Please design a cable tray that hangs under the roof frame of a machine, one along each side. The same part must suit left and right.

Lengthwise, measure from the midpoint between the two end roof rails; in height, from the rails' undersides.

- Roof rails, 40 mm wide, cross at −495 and +495 mm. A third crosses 25 mm behind the midpoint: at +25 mm along the tray on one side of the machine and, as the tray is turned end for end to open inboard, at −25 mm on the other. The rails are steel tubes with 3 mm walls, and the tray hangs from all three, welded to them.
- The tray's underside is 63 mm below the rails, level with the neighbouring trays.
- Sideways there are 167 mm between the frame's long rail and a filter unit.
- Up to 37 leads of 5 mm run along it. Most turn off inboard, from 350 mm outward at either end, and all must be tied down.

Dry, still air. 80 a year.

One folded channel of 1.9 mm DC01 does the job without brackets. It is 1070 mm long and 100 mm wide. The back wall rises 63 mm at three places to form the hangers and is cut down to 30 mm between them.

The end hangers are 60 mm wide. The middle one is 120 mm, so it meets its rail whether that lies at +25 or −25 mm, and one part serves both sides.

The inboard lip is 30 mm high but only 640 mm long. Beyond 320 mm from the middle it is cut away, and leads turn off there without climbing over an edge. Inside the lip the section is about 96 × 28 mm, and 37 leads of 5 mm fill little more than a quarter of it.

Two rows of twelve slots, 20 × 6 mm at 80 mm pitch, take cable ties. Laser and brake need no tooling of their own.

The model, in FreeCAD:

```python
"""Side tray. z = 0 is its underside; the rails' undersides are at z = 63.1."""

import FreeCAD as App
import Part
from FreeCAD import Vector

SIDES = (-1, 1)  # the tray's two ends


def pair(pitch, about=0):
    return about - pitch / 2, about + pitch / 2


DEPTH = 1900
TOP = 2100
SHEET = 1.9
PAN = 25
SEAM_X = 559
ROOF_SPLIT = 1220
FILTER_Y = 490
TUBE = 40
RAIL_TOP = TOP - SHEET
FRONT_POST, REAR_POST = (605, PAN + TUBE / 2), (SEAM_X, DEPTH - PAN - TUBE / 2)
ROOF_RAILS_Y = (FRONT_POST[1], *pair(520, FILTER_Y), ROOF_SPLIT, REAR_POST[1])
TRAY_Z, TRAY_LIP, TIE_SLOT, TIE_PITCH = 1995, 30, (20, 6), 80
SIDE_TRAY = (1070, 100, 640)
HANGER = 60


def block(xs, ys, zs):
    spans = (xs, ys, zs)
    return Part.makeBox(*(abs(b - a) for a, b in spans), Vector(*(min(span) for span in spans)))


def trough(xs, ys, zs, axis, r):
    """A block with its two lower edges along the axis rounded."""
    solid = block(xs, ys, zs)
    middle = solid.CenterOfMass
    edges = [
        e for e in solid.Edges
        if e.CenterOfMass.z < min(zs) + 0.01 and abs((e.CenterOfMass - middle).dot(axis)) < 0.01
    ]
    return solid.makeFillet(r, edges)


def tie_slots(length, rows):
    r = TIE_SLOT[1] / 2
    x = TIE_SLOT[0] / 2 - r
    wire = Part.Wire([
        Part.LineSegment(Vector(-x, -r, 0), Vector(x, -r, 0)).toShape(),
        Part.Arc(Vector(x, -r, 0), Vector(x + r, 0, 0), Vector(x, r, 0)).toShape(),
        Part.LineSegment(Vector(x, r, 0), Vector(-x, r, 0)).toShape(),
        Part.Arc(Vector(-x, r, 0), Vector(-x - r, 0, 0), Vector(-x, -r, 0)).toShape(),
    ])
    slot = Part.Face(wire).extrude(Vector(0, 0, SHEET))
    count = 2 * int(length / TIE_PITCH / 2)
    return [
        slot.translated(Vector((i - (count - 1) / 2) * TIE_PITCH, y, 0))
        for y in rows
        for i in range(count)
    ]


def roof_tray(length, wide, lip, high, hangers):
    """A channel along x that is open from one side. Its back is on y = 0 and rises in hangers, each a place and a width."""
    edges = [-length, *[x for at, w in hangers for x in pair(w, at)], length]
    along_x, along_y = Vector(1, 0, 0), Vector(0, 1, 0)

    # Sheet bent with an inside radius of one thickness
    part = trough(pair(length), (0, wide), (0, high), along_x, 2 * SHEET)
    part = part.cut(trough(pair(length), (SHEET, wide - SHEET), (SHEET, high), along_x, SHEET))

    cuts = [block(pair(length), (wide / 2, wide), (TRAY_LIP, high))]
    for start, end in zip(edges[::2], edges[1::2]):
        cuts.append(trough((start, end), (0, SHEET), (TRAY_LIP, high), along_y, 6))
    for side in SIDES:
        cuts.append(block((side * lip / 2, side * length), (wide - 6, wide), (0, TRAY_LIP)))
    cuts += tie_slots(length, pair(wide - 50, wide / 2))
    for tool in cuts:
        part = part.cut(tool)
    return part.removeSplitter()


def make_side_tray():
    ends = pair(ROOF_SPLIT - ROOF_RAILS_Y[1])
    return roof_tray(*SIDE_TRAY, RAIL_TOP - TUBE - TRAY_Z, [(ends[0], HANGER), (0, 2 * HANGER), (ends[1], HANGER)])


result = make_side_tray()
Part.show(result)
```
